Each rotor of a small drone is driven through a right-angle gear, and this is its large wheel. Datum: rotor axis, z up, in mm.

- Pinion: 9 teeth, module 0.3, 20 degrees, profile shift +0.3. Its axis lies at z 6 and points at the rotor axis. Its teeth span radii 7.1 to 10.3.
- Reduction: 6 to 1, with the wheel above the pinion.
- Shaft: a 2.1 knurl from z 1.4 up to a collar, 3.2 across, whose underside is at z 8.58.
- Fixed bush flanges, 5 across, face the wheel at z 1.0 and z 9.1. Neither may be clamped.
- Torque: 7 mN m at 5,950 rpm, 18 mN m for an instant.
- Room: radius 9.5.
- It runs unlubricated in moving outdoor air.
- 400,000 a year.

Six to one on a 9-tooth pinion means 54 teeth, and a pitch radius of 0.3 x 54 / 2 = 8.1 mm. The peak load on the teeth is then 18 / 8.1 = 2.2 N. Acetal suits this: it slides well when dry, and a mould gives the teeth without cutting.

The teeth face down on a narrow ring between radii 7.65 and 8.55 mm, all within the pinion's length. Their flanks change with radius, because the pinion meets each radius at a different pressure angle.

Six spokes join the rim to the hub and save mass. They deepen toward the hub, where the bending is greatest. The bore is 2.05 mm, a press fit on the knurl over most of the hub's length. A recess takes the collar, which sets the wheel's height. The top at z 8.9 stays 0.2 mm under the upper flange, and the hub's foot 0.23 mm over the lower one.

CAD program (CadQuery, mm):

```python
"""Crown wheel. Its teeth face down, and its spokes deepen toward the hub."""

import math
import cadquery as cq

DRAFT = 0.6  # degrees, on the hub's outside; the spokes, the upper boss and the bore are straight
TAPER = math.tan(math.radians(DRAFT))
MODULE, PINION_TEETH, CROWN_TEETH, PINION_SHIFT = 0.3, 9, 54, 0.3
CROWN_R = MODULE * CROWN_TEETH / 2
CROWN_FACE = (7.65, 8.55)
PINION_THINNING = 0.03
BACKLASH = 0.09
MOTOR_Z = 6.0
KNURL_D = 2.1
COLLAR_D = 3.2
COLLAR_T = 0.5
BUSH_Z = (1.0, 9.1)  # faces of the two flanges
END_PLAY = (0.23, 0.02)  # under the wheel and over the collar. The wheel lies above the pinion, so thrust and tooth force both hold the collar on the upper flange, which sets the mesh

CROWN_DATUM = MOTOR_Z + MODULE * (PINION_TEETH / 2 + PINION_SHIFT)
CROWN_ROOT, CROWN_TIP = CROWN_DATUM + 1.45 * MODULE, CROWN_DATUM - 0.9 * MODULE
COLLAR_Z = BUSH_Z[1] - END_PLAY[1] - COLLAR_T
WHEEL_TOP, WHEEL_HUB, WHEEL_BOSS, SPOKE_ROOT, SPOKE_W = 8.9, 4.2, 5.4, 6.5, 1.3


def crown_tooth(r):
    """A crown tooth's section at radius r, where it is the rack that meshes with the pinion."""
    standard, rolling = math.radians(20), r * PINION_TEETH / CROWN_TEETH
    angle = math.acos(CROWN_R * math.cos(standard) / r)
    pinion = 2 * rolling * ((math.pi / 2 + 2 * PINION_SHIFT * math.tan(standard) - PINION_THINNING / MODULE) / PINION_TEETH + math.tan(standard) - standard - math.tan(angle) + angle)
    half = lambda z: (2 * math.pi * r / CROWN_TEETH - pinion - BACKLASH) / 2 + (z - MOTOR_Z - rolling) * math.tan(angle)
    root = min(half(CROWN_ROOT), math.pi * r / CROWN_TEETH - 0.06)
    tip = half(CROWN_TIP)
    return cq.Wire.makePolygon([(r, -root, CROWN_ROOT), (r, root, CROWN_ROOT), (r, tip, CROWN_TIP), (r, -tip, CROWN_TIP)], close=True)


def around(shape, count):
    """Copies of a shape, evenly spaced about the wheel's axis."""
    return cq.Workplane("XY").polarArray(0, 0, 360, count).eachpoint(lambda loc: shape.moved(loc))


inner, foot = CROWN_FACE[0] - 0.5, BUSH_Z[0] + END_PLAY[0]

rim = (
    cq.Workplane("XY", origin=(0, 0, CROWN_ROOT))
    .circle(CROWN_FACE[1] + 0.02)
    .circle(inner)
    .extrude(WHEEL_TOP - CROWN_ROOT)
)
spoke = (
    cq.Workplane("XZ")
    .polyline([(2, WHEEL_TOP), (2, SPOKE_ROOT), (inner + 0.1, CROWN_ROOT + 0.05), (inner + 0.1, WHEEL_TOP)])
    .close()
    .extrude(SPOKE_W / 2, both=True)
)
hub = (
    cq.Workplane("XZ")
    .polyline([(0, foot), (WHEEL_HUB / 2 - TAPER * (WHEEL_TOP - foot), foot), (WHEEL_HUB / 2, WHEEL_TOP), (0, WHEEL_TOP)])
    .close()
    .revolve(360, (0, 0), (0, 1))
)
boss = cq.Workplane("XY", origin=(0, 0, SPOKE_ROOT)).circle(WHEEL_BOSS / 2).extrude(WHEEL_TOP - SPOKE_ROOT)

# the bore, its 45 degree lead-in and the collar's recess
bore_r, lead_r, recess_r = (KNURL_D - 0.05) / 2, (KNURL_D + 0.4) / 2, (COLLAR_D + 0.3) / 2
bore = (
    cq.Workplane("XZ")
    .polyline([
        (0, 0),
        (bore_r, 0),
        (bore_r, COLLAR_Z - (lead_r - bore_r)),
        (lead_r, COLLAR_Z),
        (recess_r, COLLAR_Z),
        (recess_r, 10),
        (0, 10),
    ])
    .close()
    .revolve(360, (0, 0), (0, 1))
)

tooth = cq.Solid.makeLoft([crown_tooth(r) for r in CROWN_FACE], True)

result = (
    rim.union(around(spoke.val(), 6))
    .union(hub)
    .union(boss)
    .cut(bore)
    .union(around(tooth, CROWN_TEETH))
)
```
